A floodlight hangs under a drone's arm. Its post already carries the lower half of a clamp, and you are designing the upper half.

The arm is a thin-walled carbon tube, 30 mm in diameter; its axis is the datum. The lower half is 47 mm long and 50 mm wide, and its top face lies 0.5 mm below the axis. It has four M3 holes, 14 mm either way along the tube and 20.2 mm either side, with nuts held 7.5 mm below the axis.

The lamp weighs about 0.33 kg, centred some 95 mm below the tube. At 3 g sideways that twists the clamp with 0.9 N·m. It must not slip or crush the tube. Folded propeller blades pass about 50 mm above the axis. Outdoors, 400 a year.

Slipping is the risk, so I start with grip. Four screws at 300 N press with 1.2 kN. At a friction of 0.2 on both halves of a 15 mm radius, that holds about 7 N·m against the 0.9 needed.

The cap is printed in PA12, which allows it to be hollow. Two 4 mm end walls hold the tube in half-bores of 30.1 mm, far enough apart to stop the lamp rocking. Between them are four screw columns, two thin side walls and a 1.5 mm roof, 19 mm above the axis and well below the blades. On the tube the pressure is about 1,200 / (2 × 4 × 30) = 5 MPa.

The underside starts 0.5 mm above the axis, leaving a 1 mm gap to the lower half, so the screws squeeze the tube and not each other's faces. Their heads sink into 6.2 mm recesses.

The part in build123d (millimetres):

```python
"""Lamp cap."""

from build123d import *

TUBE_D = 30
CLAMP = (47, 50)
CLAMP_TOP = 19
CLAMP_GAP = 1
CLAMP_SCREWS = [(x, y) for x in (-14, 14) for y in (-20.2, 20.2)]
X = Vector(1, 0, 0)
Z = Vector(0, 0, 1)
ADD = Mode.ADD
CUT = Mode.SUBTRACT
STANDING = (Align.CENTER, Align.CENTER, Align.MIN)
CLEAR = {2.2: 2.5, 2.5: 2.9, 2.9: 3.3, 3: 3.4, 4: 4.5}  # clearance holes by screw


def at(points, z):
    return [(x, y, z) for x, y in points]


def anticlockwise(points):
    area = sum(a[0] * b[1] - b[0] * a[1] for a, b in zip(points, points[1:] + points[:1]))
    return points if area > 0 else points[::-1]


def outline(points, plane=Plane.XY, radius=0):
    with BuildSketch(plane) as sketch:
        Polygon(*anticlockwise(list(points)), align=None)
        if radius:
            fillet(sketch.vertices(), radius)
    return sketch.sketch


def rod(starts, d, length, along=Z, mode=ADD):
    with Locations(*[Plane(start, z_dir=along) for start in starts]):
        Cylinder(d / 2, length, align=STANDING, mode=mode)


def bore(starts, d, length, along=Z):
    rod(starts, d, length, along, CUT)


def slab(xs, ys, zs, radius=0, mode=ADD):
    points = [(xs[0], ys[0]), (xs[1], ys[0]), (xs[1], ys[1]), (xs[0], ys[1])]
    extrude(outline(points, Plane.XY.offset(min(zs)), radius), abs(zs[1] - zs[0]), mode=mode)


def span(width, middle=0):
    return (middle - width / 2, middle + width / 2)


CLAMP_SEAT = 11

with BuildPart() as cap:
    slab(span(CLAMP[0]), span(CLAMP[1]), (CLAMP_GAP / 2, CLAMP_TOP), 2)
    bore([(-CLAMP[0] / 2, 0, 0)], TUBE_D + 0.1, CLAMP[0], X)
    for length, width in ((CLAMP[0] - 8, TUBE_D + 1), (19, CLAMP[1] - 3)):
        slab(span(length), span(width), (0, CLAMP_TOP - 1.5), 1.5, CUT)
    bore(at(CLAMP_SCREWS, 0), CLEAR[3], CLAMP_TOP)
    bore(at(CLAMP_SCREWS, CLAMP_SEAT), 6.2, CLAMP_TOP)

result = cap.part
```
